Background: a drone's parachute hatch is latched in front. At the rear a flat tongue on the hatch slips under a fixed part, which is yours to design.

- Datum: front face of a 6 mm thick foam frame that crosses the fuselage behind the bay, on the centreline, at the level of the hatch's lower face.
- The tongue is 24 mm wide and 2 mm thick, its underside at the datum level. It reaches 5 mm aft of the datum.
- The frame has a slot 24.8 mm wide for the tongue to swing down in.
- The fuselage is about 66 mm wide outside here and narrows aft; its wall is 5 mm of foam.
- The tongue pulls up with up to 4 N, and must slide out forward freely as the hatch swings.
- The part goes in from the bay, after the fuselage is closed.
- 300 aircraft a year, one each.

The part is a short beam over a slot. I cut it from 2 mm plywood, 10 mm from front to rear, with its front edge flush with the frame so that nothing hooks the parachute. The tongue's 5 mm lies wholly under it.

Four newtons in the middle of 24.8 mm give 25 N mm. On 10 × 2² / 6 = 6.7 mm³ that is about 4 MPa, so strength is no issue. The rear 4 mm stand out behind the frame. The bar is 57 mm wide in front, which leaves some 16 mm on each side of the slot bonded into the foam, and its ends run into the fuselage wall with 3 mm of skin outside.

It narrows to about 54 mm at the rear, like the fuselage, so it can be pushed in from the bay. Its underside sits 0.2 mm above the tongue.

The model, in build123d:

```python
"""Hatch bar. Lies in the frame behind the bay, flush with its face, and holds the hatch's tongue down.
Y runs aft, and the datum, the frame's front face, is at Y = 440. Z = 0 is the bar's underside, 2.2 above the datum."""

import math
from build123d import *

FUSELAGE = [(-270, 2, 106, 110, 108, 0.15), (-269.5, 8, 100, 116, 108, 0.15), (-268, 15, 92, 123, 107, 0.15), (-261, 26, 79, 134, 106, 0.15),
            (-245, 39, 62, 146, 105, 0.15), (-215, 52, 44, 159, 103, 0.18), (-170, 62, 27, 170, 101, 0.25), (-110, 68, 15, 176, 100, 0.38), (-40, 70, 10, 177, 100, 0.53),
            (60, 70, 10, 174, 100, 0.53), (165, 69, 10, 168, 100, 0.53), (270, 58, 17, 157, 98, 0.45), (380, 45, 30, 142, 94, 0.38),
            (480, 35, 44, 127, 89, 0.3), (560, 30, 52, 116, 85, 0.25), (640, 23, 58, 102, 81, 0.2), (678, 17, 62, 93, 78, 0.2),
            (690, 10, 69, 85, 77, 0.2)]
CROWN, BILGE = 2.2, 2.2  # fullness above and below the widest line
GROOVE_SKIN = 3
SILL = 128
NOSE_SILL = 117
CHUTE_SILL = 112
BROW_Y = -236
TONGUE_PLAY = 0.2
PLY = 2
PLATES = {"battery": (-230, 62, 77, 3), "camera": (84, 166, 45, 2), "tray": (192, 306, 78, 2), "latch": (292, 306, 96, 4), "floor": (308, 440, 58, 2),
          "nose rim": (BROW_Y + 1, 15, NOSE_SILL - 2, 2), "rim": (20, 256, SILL - 2, 2), "bar": (440, 450, CHUTE_SILL + PLY + TONGUE_PLAY, 2)}


def between(rows, at):
    """The row at that place, straight between its neighbours."""
    a, b = next(((a, b) for a, b in zip(rows, rows[1:]) if at <= b[0]), rows[-2:])
    return tuple(u + (v - u) * (at - a[0]) / (b[0] - a[0]) for u, v in zip(a, b))


def even(rows, count):
    """Rows at even steps on curves that pass through the given ones and never overshoot them."""
    steps = [math.hypot(b[0] - a[0], 3 * max(abs(v - u) for u, v in zip(a[1:4], b[1:4]))) for a, b in zip(rows, rows[1:])]
    rates = [[(v - u) / h for u, v in zip(a, b)] for a, b, h in zip(rows, rows[1:], steps)]
    slopes = [rates[0], *([2 * p * q / (p + q) if p * q > 0 else 0 for p, q in zip(a, b)] for a, b in zip(rates, rates[1:])), rates[-1]]
    out = []
    for i in range(count):
        s, k = i * sum(steps) / (count - 1), 0
        while k < len(steps) - 1 and s > steps[k]:
            s, k = s - steps[k], k + 1
        t, h = s / steps[k], steps[k]
        out.append(tuple((1 + 2 * t) * (1 - t) ** 2 * a + t * (1 - t) ** 2 * h * p + t * t * (3 - 2 * t) * b + t * t * (t - 1) * h * q
                         for a, b, p, q in zip(rows[k], rows[k + 1], slopes[k], slopes[k + 1])))
    return out


def both_sides(points):
    return points + [(-x, z) for x, z in points[::-1] if x]


FAIR_LINES = even(FUSELAGE, 400)


def hull_row(y, wall=0):
    """The fuselage's row at y, that far under the skin."""
    a, row, b = (between(FAIR_LINES, y + k) for k in (-1, 0, 1))
    half, keel, spine = (row[i] + way * wall * math.hypot(1, (b[i] - a[i]) / 2) for i, way in ((1, -1), (2, 1), (3, -1)))
    return y, half, keel, spine, *row[4:]


def half_width(y, z, wall):
    _, half, keel, spine, mid, flat = hull_row(y, wall)
    if z >= mid:
        return half * (1 - ((z - mid) / (spine - mid)) ** CROWN) ** (1 / CROWN)
    return half * (flat + (1 - flat) * (1 - ((mid - z) / (mid - keel)) ** BILGE) ** (1 / BILGE))


def plate_edge(plate, inset=0, y0=None, y1=None):
    """A plate's edge follows the skin and lies in a groove of the wall."""
    start, end, z, t = PLATES[plate]
    y0, y1 = start if y0 is None else y0, end if y1 is None else y1
    count = max(round((y1 - y0) / 14), 1)
    return [(min(half_width(y, h, GROOVE_SKIN) for h in (z, z + t)) - inset, y) for y in (y0 + (y1 - y0) * k / count for k in range(count + 1))]


def plate_outline(plate, inset=0, y0=None, y1=None):
    return Face(Wire.make_polygon(both_sides(plate_edge(plate, inset, y0, y1))))


with BuildPart() as part:
    with BuildSketch():
        add(plate_outline("bar"))
    extrude(amount=PLY)

result = part.part
```
